Right half of the gear case in a walking toy; the left half closes on it at a flat seam. Datum: the hip rod's axis and the seam. Positions are (back, up) in mm.

- Fixed in this half: the 3 mm hip rod at (0, 0) and a 3 mm link rod at (9, -5.5), each with a 3.1 mm knurl and a collar that seats 5.6 mm from the seam; two 2 mm gear pins at (2.8, 9.6) and (-2.5, 18.1), ending 7.9 mm from the seam.
- Turning in it: a 5.4 mm journal at (0, -11), whose 16.7 mm gear lies 1.4 to 4.4 mm from the seam.
- The gear on the pin at (2.8, 9.6) ends 0.4 mm from the seam and needs an end stop, past a 16.6 mm wheel on the other pin.
- Motor: upright, 20.1 x 15.1 x 25 mm, its face 31.5 mm up, axis at -2.5. The shaft points down; a 6.1 mm boss stands on each end, and on top two terminals, 6.6 mm before and behind the axis.
- The left half takes three 2.3 x 16 mm tapping screws through this one, at (10.9, -13.2), (-10.6, 28.6) and (5.5, 28.6).
- Outside, a crank disc turns 9.05 mm from the seam.
- Load: a pulled leg puts 105 N on the hip rod, 26 mm out.
- 100,000 a year.

The motor is 15.1 mm wide and the crank disc turns 9.05 mm from the seam, so the half gets 7.6 mm of room and a 1.2 mm wall: 8.8 mm in all. I mould it in acetal, because the journal then runs in the wall itself, in a 5.55 mm bore with grease and no bush.

Gear pins press into 1.97 mm blind bores, whose floor sets their depth. The rod bores are 3.05 mm: the plain shank slides through and only the knurl bites. With the leg pulled, the hip boss carries 105 x 33 / 14.2 = 244 N on about 3 x 2.9 mm, or 28 MPa, before anything else helps.

The output gear lies wholly on this side, so the chamber is deepened into a sump here. A cut-away hub round the pin at (2.8, 9.6) reaches past the neighbouring wheel to 0.6 mm from the seam and leaves that gear 0.2 mm of end play on this side.

A shelf carries the motor's face. Three clearance holes take long tapping screws into the other half.

The model, in FreeCAD:

```python
"""Gearbox right.

X points back and Y up from the ground, so the hip rod's axis is at (0, 116). Z = 0 is the seam; the half is built toward +Z and mirrored to -Z at the end.
"""

import math
import FreeCAD as App
import Part
from FreeCAD import Vector


def toward(point, length, angle):
    """The point that lies so far away, at an angle from +X."""
    return point[0] + length * math.cos(math.radians(angle)), point[1] + length * math.sin(math.radians(angle))


RIB = 1.2
LEAST_DRAFT = 0.7  # on bosses, ribs and faces that fit
PLAY = 0.1
LEAD_IN = 0.3
CLEAR_D = 2.5
BOSS_D = 4.6
HIP = (0, 116)
LINK_OFFSET = (9, -5.5)  # from hip and ankle to the follower link's pins
LINK_TOP = (HIP[0] + LINK_OFFSET[0], HIP[1] + LINK_OFFSET[1])
MODULE = 0.5
CROWN_TEETH = (30, 10)  # wheel, pinion
SECOND_TEETH = (30, 10)
THIRD_TEETH = (30, 12)
OUTPUT_TEETH = 32
SECOND_BEARING = 74  # direction of each gear from the one that it drives
CROWN_BEARING = 122
CRANK_ARM = MODULE * (THIRD_TEETH[1] + OUTPUT_TEETH) / 2
CRANK = (HIP[0], HIP[1] - CRANK_ARM)
SECOND = toward(HIP, MODULE * (SECOND_TEETH[1] + THIRD_TEETH[0]) / 2, SECOND_BEARING)
CROWN = toward(SECOND, MODULE * (CROWN_TEETH[1] + SECOND_TEETH[0]) / 2, CROWN_BEARING)
CROWN_LEVELS = (-4, -2.8, -1.7, 4.6)  # across the case: back, tooth root, tooth tip, end of the pinion
SECOND_LEVELS = (-0.4, 2.3, 4.3)  # end of the pinion, then both faces of the wheel
THIRD_LEVELS = (-4.6, 0, 2)
HUB_JOURNAL_D = 5.4
ROD_D = 3
ROD_COLLAR = (4.6, 0.8)  # diameter and thickness: rods and link pins are pressed in up to it
ROD_SEAT = 0.2 + ROD_COLLAR[1] - THIRD_LEVELS[0]
KNURL_HOLE = ROD_D + 0.05  # the plain shank passes, and only the knurl bites
GEAR_PIN_D = 2
GEAR_PIN_FLOOR = 7.9
LIGHT_PRESS = 0.03  # on the plain diameter of gear pins and ankle pins; their knurl stands higher
MOTOR_LENGTH = 25
MOTOR_BOSS = (6.1, 1.6)
MOTOR_TAB = (6.6, 3)  # from the axis, length
MOTOR_Z = 147.5  # the shaft ends 0.8 above the crown gear's pinion, and has 0.4 of end play
CASE_ROOM = 7.6
CASE_HALF = CASE_ROOM + RIB
CASE_FRONT, CASE_BACK, CASE_TOP = -12.7, 7.6, MOTOR_Z + MOTOR_LENGTH + PLAY
CASE_SILL = 100.6
CASE_CHAMBER = [(13, CASE_SILL), (13, 111), (11.3, 116), (11.3, 130), (CASE_BACK, 141), (CASE_BACK, CASE_TOP), (CASE_FRONT, CASE_TOP),
                (CASE_FRONT, 141), (-11.2, 132), (-9, 122), (-9, CASE_SILL)]
CASE_SUMP = [(-3.8, 96.1), (3.8, 96.1)]
CASE_SCREWS = [(10.9, 102.8), (-10.6, MOTOR_Z - 2.9), (5.5, MOTOR_Z - 2.9)]


def corners(points):
    """Each point between its two neighbours."""
    return list(zip(points[-1:] + points[:-1], points, points[1:] + points[:1]))


def grown(outline, by):
    """The outline, which runs counterclockwise, with each side moved outward."""
    out = []
    for a, b, c in corners([Vector(x, y, 0) for x, y in outline]):
        m = (b - a).normalize().cross(Vector(0, 0, 1))
        n = (c - b).normalize().cross(Vector(0, 0, 1))
        p = b + (m + n) * (by / max(1 + m.dot(n), 0.3))
        out.append((p.x, p.y))
    return out


def ring(outline, z, radius=0):
    """The closed outline at a height, with its corners rounded."""
    points = [Vector(x, y, z) for x, y in outline]
    if not radius:
        return Part.makePolygon(points + points[:1])
    arcs = []
    for a, b, c in corners(points):
        u, v = (a - b).normalize(), (c - b).normalize()
        half = u.getAngle(v) / 2
        reach = radius / math.tan(half)
        middle = b + (u + v).normalize() * (radius / math.sin(half) - radius)
        arcs.append((b + u * reach, middle, b + v * reach))
    edges = []
    for arc, following in zip(arcs, arcs[1:] + arcs[:1]):
        edges.append(Part.Arc(*arc).toShape())
        edges.append(Part.LineSegment(arc[2], following[0]).toShape())
    return Part.Wire(edges)


def prism(outline, z0, z1, draft, radius=0):
    """The outline at z0, drawn to z1; it narrows on the way by the draft."""
    taper = abs(z1 - z0) * math.tan(math.radians(draft))
    far_radius = max(radius - taper, 0.3) if radius else 0
    return Part.makeLoft([ring(outline, z0, radius), ring(grown(outline, -taper), z1, far_radius)], True, True)


def oblong(x0, x1, y0, y1):
    return [(x0, y0), (x1, y0), (x1, y1), (x0, y1)]


def post(centre, d, z0, z1, draft=LEAST_DRAFT):
    """A round post, d across at z0; it widens toward z1 by the draft."""
    base, way, length = Vector(centre[0], centre[1], z0), Vector(0, 0, math.copysign(1, z1 - z0)), abs(z1 - z0)
    if not draft:
        return Part.makeCylinder(d / 2, length, base, way)
    return Part.makeCone(d / 2, d / 2 + length * math.tan(math.radians(draft)), length, base, way)


def half_turn(shape, centre):
    """Turns a post about its axis, so that its seam edge lies on the -X side."""
    return shape.rotated(Vector(centre[0], centre[1], 0), Vector(0, 0, 1), 180)


def other_hand(part):
    """The mirror image of a half shell, which lies on the other side of the seam."""
    return part.mirror(Vector(0, 0, 0), Vector(0, 0, 1))


def bosses(points, d=BOSS_D):
    """Screw bosses, each with its seam edge in the wall beside it."""
    return [half_turn(post(p, d, 0, 35), p) if p[0] < 0 else post(p, d, 0, 35) for p in points]


def lead_in(centre, d, mouth, way, size=LEAD_IN):
    """The chamfer at the mouth of a bore that runs toward way * Z."""
    return post(centre, d, mouth + way * size, mouth - way * PLAY, 45)


def case_chamber():
    """The right half has a sump for the output gear."""
    return CASE_CHAMBER + CASE_SUMP


def motor_notches():
    half = MOTOR_TAB[0] + 0.9
    return [prism(oblong(CROWN[0] - half, CROWN[0] + half, CASE_TOP - 1, CASE_TOP + 3), -1, MOTOR_BOSS[0] / 2 + 0.2, 0),
            Part.makeCylinder((MOTOR_BOSS[0] + PLAY) / 2, 4, Vector(CROWN[0], MOTOR_Z - 3, 0), Vector(0, 1, 0))]


def case_half():
    seats = [(CROWN, 0.2 - CROWN_LEVELS[0]), (SECOND, 4.8), (HIP, ROD_SEAT), (LINK_TOP, ROD_SEAT)]
    half = prism(grown(case_chamber(), RIB + 0.1), 0, CASE_HALF, LEAST_DRAFT, radius=2.2)
    shelf = prism(oblong(CASE_FRONT - 1, CASE_BACK + 1, MOTOR_Z - RIB, MOTOR_Z - 0.07), 0, 12, -LEAST_DRAFT)
    hubs = [post(p, 4.4 if p in (CROWN, SECOND) else 5.4, level, 12) for p, level in seats]
    half_hub = half_turn(post(SECOND, GEAR_PIN_D + 2.3, -SECOND_LEVELS[0] + 0.2, 6), SECOND)
    hubs.append(half_hub.cut(post(CROWN, 19.4, 7, 0)))  # half a hub reaches past the next gear and takes the end play

    # the room leaves the bosses and ribs that stand in it
    room = prism(grown(case_chamber(), 0.1), -1, CASE_ROOM, LEAST_DRAFT, radius=1)
    half = half.cut(room.cut([shelf, *hubs, *bosses(CASE_SCREWS)])).removeSplitter()

    half = half.cut([*motor_notches(), post(SECOND, GEAR_PIN_D + 2 * PLAY, 4.7, 0)])
    for p, level in seats:
        d, end = (GEAR_PIN_D - LIGHT_PRESS, GEAR_PIN_FLOOR) if p in (CROWN, SECOND) else (KNURL_HOLE, 12)
        half = half.cut(post(p, d, 1, end, 0))
        if p != SECOND:
            half = half.cut(lead_in(p, d - PLAY, level, 1))
    return half.cut(post(CRANK, HUB_JOURNAL_D + 1.5 * PLAY, 1, 12, 0))


case = case_half().cut([post(p, CLEAR_D - PLAY, CASE_HALF + 1, -1) for p in CASE_SCREWS]).removeSplitter()

result = other_hand(case)
Part.show(result)
```
